First reduction gear of a steering servo, next to the motor; 200,000 a year.

- Runs on a fixed 1.5 mm pin at 2,340 rpm, greased. It rests on a pad round the pin, z = 0.
- Motor pinion: brass, 10 teeth, module 0.3, 20°, shift +0.3, 9 mm away, z -0.4 to 1.6. It stands in a tower whose side window is open up to z 2.3.
- Next gear: acetal wheel, 50 teeth, module 0.3, 20°, shift -0.3, on the same centre as the motor, z 1.45 to 2.65.
- Opposite side: a fixed wall 7.95 mm from the pin.
- Above: another gear on the same pin rests on this one, its underside at z 3.05.
- Stall loads: 1.2 N from the motor, 6 N to the next wheel, friction left out.
- Air may be dry or damp, and the mesh must not bind in either.

This gear is fast but lightly loaded, so unfilled PA6 is strong enough, and its teeth run on brass and acetal, not on their own kind. It is injection moulded.

The 9 mm centre gives 50 teeth against the motor's 10, and a 10-tooth pinion for the next wheel. The large wheel is only 1 mm thick. It passes through the tower's window and keeps 0.4 mm below the acetal wheel that overlaps it.

Nylon swells in damp air. The large wheel's teeth are therefore shifted in by 0.4 module, not the 0.3 that would match the pinion, and thinned by 0.1 module. The mesh is loose when dry and still free when damp. The wheel also clears the fixed wall by 0.27 mm.

The bore, 1.54 mm, runs the full 2.95 mm height. The gate breaks off in a shallow well in the underside, clear of what the wheel passes over.

The model, in build123d:

```python
"""First gear."""

import math
from build123d import *

HIGH_SEAM = 23
DRAFT, SHORT_DRAFT = 0.5, 1  # degrees, on deep and on shallow walls
LEAD_IN, BORE_LEAD_IN = 0.3, 0.1  # chamfers on seats, and on the fine bores of the gears
RUNNING_PLAY = 0.04
STAGE_1 = (0.3, 10, 50, 20, 0.3)  # the brass pinion has the module of the finest hob, not 0.25
STAGE_2 = (0.3, 10, 50, 20, 0.3)
THINNING = 0.03  # modules off each tooth; with the play of the bores the output has 1.5 degrees of backlash
SWELL_SHIFT, SWELL_THINNING = 0.1, 0.07  # modules by which the first wheel is shifted in and thinned further: its nylon swells in damp air
ROOT_RISE = 0.45  # modules from the root circle to where the full round of the root meets the flanks
FACE_1 = 1
FACE_2 = 1.2
END_PLAY = 0.05
WHEEL_GAP = 0.4  # between wheels that overlap, for their float and rock
PAD_H = 0.2
GEAR_1_Z = HIGH_SEAM + PAD_H + END_PLAY
GEAR_2_Z = GEAR_1_Z + FACE_1 + WHEEL_GAP
GEAR_3_Z = GEAR_2_Z + FACE_2 + WHEEL_GAP
GATE_1_R = 2.6
GATE_WELL_D = 1.6
GATE_WELL_DEPTH = 0.4
PIN_D = 1.5
GEAR_BORE = PIN_D + RUNNING_PLAY


def lean(height, angle=DRAFT):
    """How far a drafted wall moves over a height."""
    return height * math.tan(math.radians(angle))


def post(x, y, d, z_from, z_to, angle=SHORT_DRAFT):
    """A round boss or hole that is d across at z_from and narrows toward z_to."""
    height, plane = abs(z_to - z_from), Plane((x, y, z_from), x_dir=(1, 0, 0), z_dir=(0, 0, z_to - z_from))
    if not angle:
        return Solid.make_cylinder(d / 2, height, plane)
    return Solid.make_cone(d / 2, d / 2 - lean(height, angle), height, plane)


def lead_in(x, y, d, z, way, size=LEAD_IN):
    """The chamfer at the mouth of a hole that runs up (way 1) or down (way -1) from z."""
    return post(x, y, d + 2 * size, z, z + way * size, 45)


def gear_outline(module, teeth, pressure_angle, shift, tooth_at, thinning=THINNING):
    """Involute spur teeth with full round roots; one of them points toward the angle tooth_at."""
    alpha = math.radians(pressure_angle)
    pitch_r = module * teeth / 2
    base_r = pitch_r * math.cos(alpha)
    tip_r, root_r = pitch_r + module * (1 + shift), pitch_r - module * (1.25 - shift)
    half_at_base = (math.pi / 2 + 2 * shift * math.tan(alpha) - thinning) / teeth + math.tan(alpha) - alpha

    def flank(r):
        roll = math.acos(min(base_r / r, 1))
        return half_at_base - math.tan(roll) + roll

    def polar(r, angle):
        return r * math.cos(angle), r * math.sin(angle)

    foot_r = root_r + module * ROOT_RISE
    radii = [foot_r + (tip_r - foot_r) * k / 5 for k in range(6)]
    step, edges = 2 * math.pi / teeth, []
    for k in range(teeth):
        middle = math.radians(tooth_at) + k * step
        rising = [polar(r, middle - flank(r)) for r in radii]
        falling = [polar(r, middle + flank(r)) for r in reversed(radii)]
        edges += [
            Edge.make_spline([Vector(p) for p in rising]),
            Edge.make_three_point_arc(rising[-1], polar(tip_r, middle), falling[0]),
            Edge.make_spline([Vector(p) for p in falling]),
            Edge.make_three_point_arc(falling[-1], polar(root_r, middle + step / 2), polar(foot_r, middle + step - flank(foot_r))),
        ]
    return Face(Wire(edges))


def pinion(stage, toward, z):
    """The pinion of a stage at height z, with a tooth toward its wheel."""
    module, teeth, _, pressure_angle, shift = stage
    return gear_outline(module, teeth, pressure_angle, shift, toward).translate((0, 0, z))


def wheel(stage, toward, z, more_shift=0, more_thinning=0):
    """The wheel of a stage at height z, with a gap toward its pinion."""
    module, _, teeth, pressure_angle, shift = stage
    return gear_outline(module, teeth, pressure_angle, -shift - more_shift, toward + 180 / teeth, THINNING + more_thinning).translate((0, 0, z))


def pin_bore(length):
    """The running bore of a compound gear, with its lead-in."""
    return [post(0, 0, GEAR_BORE, 0, length, 0), lead_in(0, 0, GEAR_BORE, 0, 1, BORE_LEAD_IN)]


def gate_well(radius):
    """The dimple in the underside of a wheel in which its pin gate breaks off."""
    return post(radius, 0, GATE_WELL_D, 0, GATE_WELL_DEPTH, 10)


height = GEAR_3_Z - END_PLAY - GEAR_1_Z
with BuildPart() as gear:
    extrude(wheel(STAGE_1, 180, 0, SWELL_SHIFT, SWELL_THINNING), FACE_1)
    extrude(pinion(STAGE_2, 180, FACE_1), height - FACE_1)
    add(pin_bore(height), mode=Mode.SUBTRACT)
    add(gate_well(GATE_1_R), mode=Mode.SUBTRACT)

result = gear.part
```
